A drone's flight board carries motion sensors and barometers that read wrongly when air blows over them. Design a hood for them. The barometers must still feel the outside pressure.

The board is 70 × 56 mm; take its centre and top face as datum. The sensors lie within 44 × 28 mm round the centre, and want at least 5 mm of air above the board. Plugs occupy the strips beyond 18 mm on either side of the long centre line. Four M3 button screws, heads 5.7 mm across, hold the board at (±30, ±8) and can hold the hood too. The board floats on soft mounts, so keep the hood light. It sits inside a covered bay that breathes through openings in its floor. 10,000 a year.

A small box with two flat ends is enough. The box measures 50 × 34 × 9 mm outside with a 1.6 mm wall, which leaves 46.8 × 30.8 mm at the board and 7.4 mm of height. Its sides stop 17 mm from the centre line, clear of the plugs.

The flange, 68 × 24 mm and 1.6 mm thick, reaches under the four board screws, so no extra holes or fasteners are needed. The screw heads stay about 2 mm from the box wall. There is no gasket: the plain joint on the board stops draughts but lets pressure through.

It is moulded in ASA, parted at the rim, with 2° of draft and rounded top edges, so it leaves a simple two-part tool without slides.

The part in FreeCAD (millimetres):

```python
"""Flight hood. Shields the inertial sensor and the barometer from draughts"""

import math
import FreeCAD as App
import Part
from FreeCAD import Vector

CLEAR = {3: 3.4, 4: 4.5, 5: 5.5, 6: 6.6}  # clearance holes, ISO 273
FLIGHT_BOARD = (70, 56)
FLIGHT_HOLES = [(x, y) for x in (-30, 30) for y in (-8, 8)]
HOOD_SIZE, HOOD_WALL = (50, 34, 9), 1.6


def tan(degrees):
    return math.tan(math.radians(degrees))


def centred(length, width, radius, z=0):
    x, y = length / 2 - radius, width / 2 - radius
    corners = [(x, y, 0), (-x, y, 90), (-x, -y, 180), (x, -y, 270)]
    arcs = [Part.makeCircle(radius, Vector(cx, cy, z), Vector(0, 0, 1), start, start + 90) for cx, cy, start in corners]
    edges = []
    for arc, following in zip(arcs, arcs[1:] + arcs[:1]):
        edges += [arc, Part.makeLine(arc.Vertexes[-1].Point, following.Vertexes[0].Point)]
    return Part.Wire(edges)


def tub(length, width, radius, height, edge_r, draft):
    """A drafted block with a round edge at its closed end."""
    inset = height * tan(draft)
    rim = centred(length, width, radius)
    floor = centred(length - 2 * inset, width - 2 * inset, radius - inset, height)
    body = Part.makeLoft([rim, floor], True, True)
    return body.makeFillet(edge_r, [e for e in body.Edges if e.CenterOfMass.z > height - 0.001])


length, width, height = HOOD_SIZE
hood = tub(length, width, 5, height, 3, 2)
flange = Part.Face(centred(FLIGHT_BOARD[0] - 2, 24, 3)).extrude(Vector(0, 0, HOOD_WALL))
hood = hood.fuse(flange).removeSplitter()
hood = hood.cut(tub(length - 2 * HOOD_WALL, width - 2 * HOOD_WALL, 5 - HOOD_WALL, height - HOOD_WALL, 3 - HOOD_WALL, 2))
for x, y in FLIGHT_HOLES:
    hood = hood.cut(Part.makeCylinder(CLEAR[3] / 2, HOOD_WALL, Vector(x, y, 0)))

result = hood.removeSplitter()
Part.show(result)
```
